A garden roller, 16 kg when empty, is towed by two arms, one on each side, which swing up and down with it. Take the pivot as datum, with distances rearward and outboard. A 12 mm sleeve crosses the arm there, with 24.5 mm of room between its flange and washer, and a 12 mm stop pin crosses 35 mm ahead. The roller's axle turns in a plastic bush, 16 mm across, 490 mm rearward and 53 mm outboard; it snaps into a flat wall about 3 mm thick. The roller's side stands 35 mm outboard, from 335 mm rearward on; on the right a filler plug stands 4 mm further out, and passes the arm at every turn. A scraper hangs from a vertical bolt in a 9 mm sleeve, 313 mm rearward and 53 mm outboard. The roller holds up to 30 litres of water as ballast, which is drained before the robot is lifted. When the robot is lifted, the bush pulls down with 80 N and only the stop pin keeps the arm from swinging. Used outdoors; two a year.

The arm must start on the pivot's line and end 53 mm further out, past the roller's side. One tube with two 30 degree bends does this without a weld.

I choose 22 x 1.5 mm tube in S235. It fits the 24.5 mm at the pivot, and beside the roller it clears by 53 - 11 - 35 = 7 mm, and the filler plug by 7 - 4 = 3 mm. Pressed flat, its two walls make the 3 mm that the bush needs. The flat is about 34 mm high, so nearly 9 mm of steel stays above and below the 16 mm hole.

Lifting bends the arm with 80 x 0.49 = 39 N m at the pivot. The 12.2 mm hole there goes through the sides, where vertical bending stresses the tube least, and the stress is about 95 MPa. With 30 kg of water still in the roller it would be 95 x 46 / 16 = 273 MPa, above the 235 MPa at which S235 yields, so the water must be drained before lifting.

The tail runs 60 mm ahead of the pivot, 25 mm past the stop pin. Bends have a 50 mm radius. Holes are drilled after bending, so that they line up with the flat end, and powder coat keeps off rust.

The part in CadQuery (millimetres):

```python
"""Arm. A cranked tube from the pivot, at the origin, along y; its far end is pressed flat for the drum's bush."""

import math
import cadquery as cq

PIVOT_Y = 480
ARM_D = 22
ARM_WALL = 1.5
ARM_TAIL = 60
CRANK_Y, CRANK, CRANK_ANGLE, CRANK_R = 588, 53, 30, 50
ARM_FLAT_L, ARM_PAST, ARM_PIVOT_D = 36, 18, 12.2
SWING_R = 35
DRUM_Y = 970
BUSH_D = 16
SCRAPER_Y = 793
TUBE_SLEEVE_HOLE = 9.2

ARM_END = DRUM_Y + ARM_PAST - PIVOT_Y
CRANK_FROM = CRANK_Y - PIVOT_Y
CRANK_TO = CRANK_FROM + CRANK / math.tan(math.radians(CRANK_ANGLE))

flat_from, flat_w = ARM_END - ARM_FLAT_L, math.pi * (ARM_D - ARM_WALL) / 2 + ARM_WALL
round_to = flat_from - 1.2 * ARM_D

# each bend starts and ends this far from its corner
bend = CRANK_R * math.tan(math.radians(CRANK_ANGLE / 2))
bend_x = bend * math.sin(math.radians(CRANK_ANGLE))
bend_y = bend * math.cos(math.radians(CRANK_ANGLE))
path = (
    cq.Workplane("XY")
    .moveTo(0, -ARM_TAIL)
    .lineTo(0, CRANK_FROM - bend)
    .tangentArcPoint((bend_x, CRANK_FROM + bend_y), relative=False)
    .lineTo(CRANK - bend_x, CRANK_TO - bend_y)
    .tangentArcPoint((CRANK, CRANK_TO + bend), relative=False)
    .lineTo(CRANK, round_to)
)
tube = (
    cq.Workplane("XZ", origin=(0, -ARM_TAIL, 0))
    .circle(ARM_D / 2)
    .circle(ARM_D / 2 - ARM_WALL)
    .sweep(path)
)


def pressed(wall, gap):
    """The change from round to flat, set in by wall; gap is added to its thickness at the flat."""
    return (
        cq.Workplane("XZ", origin=(CRANK, round_to, 0))
        .slot2D(ARM_D - 2 * wall - 0.1, ARM_D - 0.2 - 2 * wall, 90)
        .workplane(offset=round_to - flat_from)
        .slot2D(flat_w - 2 * wall, 2 * ARM_WALL + gap - 2 * wall, 90)
        .loft(ruled=True)
    )


flat = (
    cq.Workplane("XZ", origin=(CRANK, flat_from, 0))
    .slot2D(flat_w, 2 * ARM_WALL, 90)
    .extrude(-ARM_FLAT_L)
)
arm = tube.union(pressed(0, 0)).cut(pressed(ARM_WALL, 0.2)).union(flat)

pivot_holes = (
    cq.Workplane("YZ")
    .pushPoints([(0, 0), (-SWING_R, 0)])
    .circle(ARM_PIVOT_D / 2)
    .extrude(ARM_D, both=True)
)
sleeve_hole = (
    cq.Workplane("XY", origin=(CRANK, SCRAPER_Y - PIVOT_Y, 0))
    .circle(TUBE_SLEEVE_HOLE / 2)
    .extrude(ARM_D, both=True)
)
bush_hole = (
    cq.Workplane("YZ", origin=(CRANK, DRUM_Y - PIVOT_Y, 0))
    .circle(BUSH_D / 2)
    .extrude(ARM_D, both=True)
)

result = arm.cut(pivot_holes).cut(sleeve_hole).cut(bush_hole)
```
